A robot vacuum's dust bin lifts out upward. This part closes the bin, and is what the owner grips to lift it. Datum: middle of the bin's rim; x along it, z up, mm.

- Bin: 134 × 52 outside, corners 5.5, walls 1.8 leaning in 3° downward.
- Foam seal on this part, 1.5 thick, squeezed to 1.05 on the rim.
- Hinge: two 2 mm pins on the line x -70, z 0. The bin's lugs take 5 to 13.8 either side of the middle; pins reach 18. Open to about 135° and stop there.
- Latch: the bin has a ledge 11 wide at the other end, out to x 68.2, underside at z -11.5. One finger opens it.
- Suction up to 25 kPa inside.
- Ceiling z 3.9. Inside, the middle 60 × 30 is free to z -9.
- The deck surrounds the lid from z -0.7 to 2.3. Its opening clears the bin by 0.6 all round, with notches out to x -76.1 at the hinge (37.2 wide), x 71.5 at the latch (18.6 wide) and y 27.2 at the middle of the rear edge, for this part's gate (16 wide).
- The owner should see the fill level.

300,000 a year.

Visible dust and a springy latch both point to clear polycarbonate, moulded in one piece with latch and knuckles.

Suction presses the lid onto its seal. As a flat plate 48 mm wide and 1.8 thick it would see 0.73 × 0.025 × 48² / 1.8² = 13 MPa, which PC carries. A rib inside the rim keeps the seal in line.

The ceiling leaves no room for a handle, so two finger wells sink 8 mm into the middle, with a thin bar left between them to pinch.

The latch is a tongue about 1.4 mm thick that hooks 0.7 mm under the ledge. Over its 12.5 mm length this would strain it by about 1% if its whole width were rooted in the lid. It runs on to 7 mm below the ledge as a finger tab. A window above the hook lets the mould form it without a slide.

The hook and its window are 7 mm wide, and the tongue 17. If hook and tongue were both as wide as the ledge, 11 mm, the window with its draft would be 12.4 mm wide at the lid, and the tongue would hang from two necks of about 0.75 × 1.8 mm. A pull on the tab twists them, and they yield at 2 × 35 × 0.25 × 1.8 × 0.75² / 20 = 0.9 N, while a finger easily pulls 5 N. As it is, 8.6 mm of the tongue's width is rooted beside the window, 1.54 mm thick: the tab bears 60 × 8.6 × 1.54² / 6 / 19.5 = 10 N, and the strain is at most 1% × 17 / 8.6 = 2%, which PC takes repeatedly. Beside the hook the tongue's inner face is drafted for the lower half of the mould, and a chamfer at its root spares the PC a sharp corner.

Outside the bin's lugs sit two knuckles with 2.2 mm holes. Tails beyond them meet the bin's wall and stop the open lid.

The part in CadQuery (millimetres):

```python
"""Bin lid, drawn in the robot's axes: the middle of the bin's rim is at (0, 22, 73.5)."""

import math
import cadquery as cq

WALL = 1.8
DRAFT = 1
TALL_DRAFT = 0.6
HOOK_DRAFT = 3  # draft of a steel that reaches through a window to a hook
CORNER = WALL / 2  # radius of an inside corner between walls
PIN_D = 2
WEDGE = 3  # the bin's walls lean this much, and squeeze its gaskets as it drops in
BIN_X = 67
BIN_Y = (-4, 48)
BIN_TOP = 73.5
BIN_CORNER = 5.5
BIN_MIDDLE = sum(BIN_Y) / 2
SEAL_GAP = 1.05
SEAL_EDGES = (0.3, -2.7)
BIN_HINGE_X = -70
KNUCKLE_R = 2.2
BIN_TAIL = 5.5
BIN_KNUCKLE = (14, 18)
BIN_CATCH, BIN_LATCH_X, BIN_LATCH_W = (68.2, 62), 69.3, 11
BIN_HOOK_W, BIN_TONGUE_W = 7, 17  # the latch's tongue is rooted in the lid on both sides of the hook's window


def pad(w, h, r):
    """A rectangle with round corners."""
    return cq.Sketch().rect(w, h).vertices().fillet(r)


def bin_outline(grow=0):
    return pad(2 * (BIN_X + grow), BIN_Y[1] - BIN_Y[0] + 2 * grow, BIN_CORNER + grow)


def level(z, y=0):
    """A horizontal workplane, centred on the bin's middle or so far behind it."""
    return cq.Workplane("XY", origin=(0, BIN_MIDDLE + y, z))


def forward(y):
    """An upright workplane that faces forward, toward -y."""
    return cq.Workplane("XZ", origin=(0, y, 0))


BIN_LID_Z, BIN_PIN = BIN_TOP + SEAL_GAP, (BIN_HINGE_X, BIN_TOP)

under, top, (ledge, catch), x = BIN_LID_Z, BIN_LID_Z + WALL, BIN_CATCH, BIN_LATCH_X
knuckle_y = sum(BIN_KNUCKLE) / 2
knuckle_w = BIN_KNUCKLE[1] - BIN_KNUCKLE[0]

# The plate, with tails over the hinge's knuckles and a tab over the latch
tail_x0, tail_x1 = BIN_HINGE_X - BIN_TAIL, -BIN_X
tail_x = (tail_x0 + tail_x1) / 2
tails = (
    level(under)
    .pushPoints([(tail_x, -knuckle_y), (tail_x, knuckle_y)])
    .rect(tail_x1 - tail_x0, knuckle_w)
    .extrude(WALL)
)
tab = level(under).center(BIN_X, 0).rect(2 * (x + 1.45 - BIN_X), BIN_LATCH_W + 6.4).extrude(WALL)
lid = level(under).placeSketch(bin_outline(SEAL_EDGES[0])).extrude(WALL).union(tails).union(tab)

# The knuckles widen a little toward the plate
knuckle_top, knuckle_top_r = under + 5, KNUCKLE_R + 0.1
lean = math.asin((knuckle_top_r - KNUCKLE_R) / (knuckle_top - BIN_TOP))
low_x, low_z = KNUCKLE_R * math.cos(lean), BIN_TOP - KNUCKLE_R * math.sin(lean)
high_x, high_z = knuckle_top_r * math.cos(lean), knuckle_top - knuckle_top_r * math.sin(lean)
knuckle = (
    forward(60)
    .moveTo(BIN_HINGE_X - high_x, high_z)
    .lineTo(BIN_HINGE_X - low_x, low_z)
    .threePointArc((BIN_HINGE_X, BIN_TOP - KNUCKLE_R), (BIN_HINGE_X + low_x, low_z))
    .lineTo(BIN_HINGE_X + high_x, high_z)
    .close()
    .extrude(70)
)
knuckles = (
    level(under)
    .pushPoints([(BIN_HINGE_X, -knuckle_y), (BIN_HINGE_X, knuckle_y)])
    .rect(20, knuckle_w)
    .extrude(BIN_TOP - 3 - under, taper=TALL_DRAFT)
    .intersect(knuckle)
)
pin_holes = forward(60).center(*BIN_PIN).circle((PIN_D + 0.2) / 2).extrude(70)
lid = lid.union(knuckles).cut(pin_holes)

# The latch's tongue
tongue = (
    forward(60)
    .polyline([(x + 1.35, under), (x - 0.7, under), (x - 0.2, under - 0.5), (x, catch - 7), (x + 1.15, catch - 7)])  # with a chamfer at its root
    .close()
    .extrude(70)
)
tongue = (
    level(under)
    .center(70, 0)
    .rect(20, BIN_TONGUE_W)
    .extrude(catch - 7 - under, taper=TALL_DRAFT)
    .intersect(tongue)
)
lid = lid.union(tongue)

# The bin lid is open over its latch's hook
window_x0 = ledge - 0.75
flare = 2 * (top - catch) * math.tan(math.radians(HOOK_DRAFT))
latch_window = (
    level(top)
    .center((window_x0 + x) / 2, 0)
    .rect(x - window_x0 + flare, BIN_HOOK_W + 0.1 + flare)
    .extrude(catch - top, taper=HOOK_DRAFT)
)
lid = lid.cut(latch_window)  # it also thins the middle of the tongue

hook = (
    forward(BIN_MIDDLE + BIN_HOOK_W / 2)
    .polyline([(x + 0.5, catch), (ledge - 0.7, catch), (ledge - 0.7, catch - 0.6), (x + 0.5, catch - 4)])
    .close()
    .extrude(BIN_HOOK_W)
)
lid = lid.union(hook)

# The rim that holds the seal
rim = level(under).placeSketch(bin_outline(SEAL_EDGES[1] - 0.1)).extrude(-3, taper=WEDGE)
inside = (
    level(under - 3)
    .placeSketch(bin_outline(SEAL_EDGES[1] - 1.6))
    .extrude(3, taper=DRAFT)
    .faces(">Z")
    .edges()
    .fillet(CORNER)
)
lid = lid.union(rim).cut(inside)

# The bowl round the finger wells, with a fillet at its root
bowl = (
    level(under)
    .placeSketch(pad(43.2, 28.8, 3.6))
    .extrude(-8, taper=2)
    .faces("<Z")
    .edges()
    .fillet(CORNER + WALL)
)
lid = (
    lid.union(bowl)
    .edges(
        cq.selectors.BoxSelector(
            (-23, BIN_MIDDLE - 16, under - 0.1), (23, BIN_MIDDLE + 16, under + 0.1), boundingbox=True
        )
    )
    .fillet(CORNER)
)

for y in (-6.8, 6.8):  # two finger wells
    well = (
        level(top, y)
        .placeSketch(pad(40, 12, 2))
        .extrude(-8, taper=2)
        .faces("<Z")
        .edges()
        .fillet(CORNER)
    )
    lid = lid.cut(well)

result = lid
```
